- A cross wall in a low robot body, between the battery bay and two motors. It stiffens the corners and helps to carry the lid.
- Datum: middle of the body, top of the floor, the wall's battery-side face. The body's rim is 90 mm up.
- At both ends: mild-steel axle plates, inner faces ±188 mm, with weld beads in the corners. Each tries to tilt with up to 157 N m.
- Side-wall flanges fill the top 2 mm beyond ±165 mm.
- Motors: 80 mm square, starting 10 mm behind the datum face, tops 85 mm up.
- Motor plugs up to 18 x 20 x 19 mm, and a fitter's hand, must pass through near the middle.
- Two lid rests, 12 mm across, at ±90 mm and 11 mm behind the datum face: up to 245 N each.
- 200 a year.

The two axle plates need a tie across the body that still lets plugs and air through. A 2 mm S235 sheet, laser-cut, folded once and welded to the plates, does this without tooling.

It is 376 mm wide, so it meets both plates directly. Its corners are cut off by 5 mm to clear the weld beads.

Three windows of 96 x 52 mm leave 22 mm posts between them. The middle one passes the plugs and a hand; the outer ones let warm air move. Their 12 mm corner radii avoid sharp notches.

The top folds over the motors into an 18 mm flange, with its underside 3 mm above them. It is 320 mm long, which leaves 5 mm to each side-wall flange, and has 2 mm reliefs at the ends of its bend.

A rest with 245 N acts 9 mm from the wall. Over about 30 mm of flange that gives 245 x 9 / 20 mm³ = 110 MPa, under half the steel's yield.

CAD program (CadQuery, mm):

```python
"""Bulkhead. Ties the two pads of an axle together, and its flange, folded over the motors, bears the lid.

x runs across the body and y up from the floor; the battery-side face is at z = 2, and the motors lie toward -z.
"""

import cadquery as cq

DECK_W = 384
TUB_H = 92
SHEET, BEND_R = 2, 2
INNER_X = DECK_W / 2 - SHEET
PAD_X = INNER_X - BEND_R
WINDOW_PITCH, WINDOW_W, WINDOW_H = 118, 96, 52  # bulkhead windows: the middle one for the motors' plugs and a hand, the others for air
SHELF_W, SHELF_L, SHELF_RELIEF = 18, 320, 2  # a bulkhead's top flange, between those of the side walls

height, top = TUB_H - 2 * SHEET, TUB_H - SHEET
root, edge = top - BEND_R - SHEET - SHELF_RELIEF, SHEET - SHELF_W

windows = (
    cq.Workplane("XY", origin=(0, height / 2, 0))
    .rarray(WINDOW_PITCH, 1, 3, 1)
    .rect(WINDOW_W, WINDOW_H)
    .extrude(SHEET)
    .edges("|Z")
    .fillet(12)
)
notch = cq.Workplane("XY", origin=(0, root, 0)).box(
    SHELF_L + 2 * SHELF_RELIEF, height, SHEET, centered=(True, False, False)
)
flat = (
    cq.Workplane("XY")
    .box(2 * PAD_X, height, SHEET, centered=(True, False, False))
    .edges("|Z")
    .chamfer(5)  # clears the pads' weld beads
    .cut(windows)
    .cut(notch)
)

angle = (
    cq.Workplane("YZ")
    .moveTo(root, 0)
    .lineTo(height - BEND_R, 0)
    .tangentArcPoint((height, -BEND_R), relative=False)
    .lineTo(height, edge)
    .lineTo(top, edge)
    .lineTo(top, -BEND_R)
    .tangentArcPoint((top - BEND_R - SHEET, SHEET), relative=False)
    .lineTo(root, SHEET)
    .close()
    .extrude(SHELF_L / 2, both=True)
)

bulkhead = flat.union(angle)

result = bulkhead
```
